This part closes a robot arm's base from below and carries the whole arm on its support. z = 0 is the support's face.
- Support: six M5 bolts on a 76 mm circle, the first on +x, reaching in at most 8 mm.
- Base housing: 107 mm across, face at z = 10, bore 89 mm with a 1.35 mm chamfer for a 1 mm O-ring. Eight M4 threads, 8.5 mm deep, on a 97 mm circle, the first at 22.5°.
- Circuit board, 86 mm across, on four posts 5 mm high with M2 studs 4 mm long, on a 74 mm circle, the first at 45°.
- Braking resistor under the board: foot 52 × 24 mm, 4.5 mm high, two M3 screws 44 mm apart along x. It gives off up to 100 W without end, and 256 W for moments, into this part.
- Overturning moment 170 N m. No splash may get in. 1,000 a year.

The resistor needs a thick heat path and the bolts need thread depth, so I turn this from a solid slice of 6061, then drill it from both sides.

The rim is 10 mm thick, with a pilot rising 2.2 mm into the housing's bore; the pilot's corner closes the O-ring's chamfer. At 170 N m the worst M5 bolt pulls 2 × 170 / (6 × 0.038) = 1.5 kN. Its thread is 8 mm deep in a blind hole, which leaves metal above, so water can't follow the bolt inside. The eight M4 screws come from below, with their heads sunk 6.5 mm deep so that the plate sits flat.

In the middle a 60 mm well goes down to z = 8. On the upper face the resistor would stop 0.5 mm under the board; in the well it has 4.7 mm. The M3 and M2 holes are blind too.

This plate can't shed 100 W without end by itself. The base has about 0.05 m² in the air, which gives off some 15 W/m²K when hot. On a support that takes no heat it would run 100 / (0.05 × 15) = 130 K above the room, too hot for the circuit board and for hands. So I ask the support's designer for a heat sink: an aluminium plate of at least 400 × 400 × 12 mm, held along its edges, open to the air on both faces and painted, but bare under the base. It must be that thick to carry the arm too: at 170 N m it tilts by about 0.6 × 170 / (70 × 10⁹ × 0.012³) = 0.0008 rad, where 5 mm would tilt by 0.012. That brings the working surface to about 0.3 m², and at 10 W/m²K the rise falls to 100 / (0.3 × 10) = 33 K. To suit it, this plate's underside stays flat and bare, and M5 × 20 screws with 1 mm washers reach 20 − 12 − 1 = 7 mm into the threads.

CAD program (CadQuery, mm):

```python
"""Bottom plate."""

import cadquery as cq

SLIP = 0.04
LEAD_IN = 0.4
COARSE = {2: 0.4, 2.5: 0.45, 3: 0.5, 4: 0.7, 5: 0.8}  # ISO 261
CLEAR = {2: 2.4, 2.5: 2.9, 3: 3.4, 4: 4.5}  # ISO 273
BASE_R = 53.5
BASE_RIM = 9
FOOT_T, FOOT_PILOT, FOOT_SCREW_R, FOOT_BOLT_R = 10, 2.2, 48.5, 38
CONTROLLER_SCREW_R = 37
RESISTOR_Z = 8
RESISTOR_WELL_R = 30
RESISTOR_SCREWS = 44

pilot = BASE_R - BASE_RIM - SLIP
well_depth = FOOT_T + FOOT_PILOT - RESISTOR_Z

plate = (
    cq.Workplane("XY")
    .circle(BASE_R)
    .extrude(FOOT_T)
    .edges("%CIRCLE")
    .chamfer(LEAD_IN)
    .faces(">Z")
    .workplane()
    .circle(pilot)
    .extrude(FOOT_PILOT)
    .faces(">Z")
    .workplane()
    .circle(RESISTOR_WELL_R)
    .cutBlind(-well_depth)
    .faces(">Z")
    .edges()
    .chamfer(LEAD_IN)
)

# heads and rim
plate = (
    plate.faces("<Z")
    .workplane()
    .polarArray(FOOT_SCREW_R, 22.5, 360, 8)
    .cboreHole(CLEAR[4], 7.5, FOOT_T - 3.5)
)

# mount: tapped M5, 8 deep
plate = (
    plate.faces("<Z")
    .workplane()
    .polarArray(FOOT_BOLT_R, 0, 360, 6)
    .cboreHole(5 - COARSE[5], 5, 8, depth=9.4)
)

# resistor: tapped M3, 5.4 deep
plate = (
    plate.faces(">Z")
    .workplane(offset=-well_depth)
    .pushPoints([(-RESISTOR_SCREWS / 2, 0), (RESISTOR_SCREWS / 2, 0)])
    .cboreHole(3 - COARSE[3], 3, 5.4, depth=6.2)
)

# board: tapped M2, 5.4 deep
plate = (
    plate.faces(">Z")
    .workplane()
    .polarArray(CONTROLLER_SCREW_R, 45, 360, 4)
    .cboreHole(2 - COARSE[2], 2, 5.4, depth=6.4)
)

result = plate
```
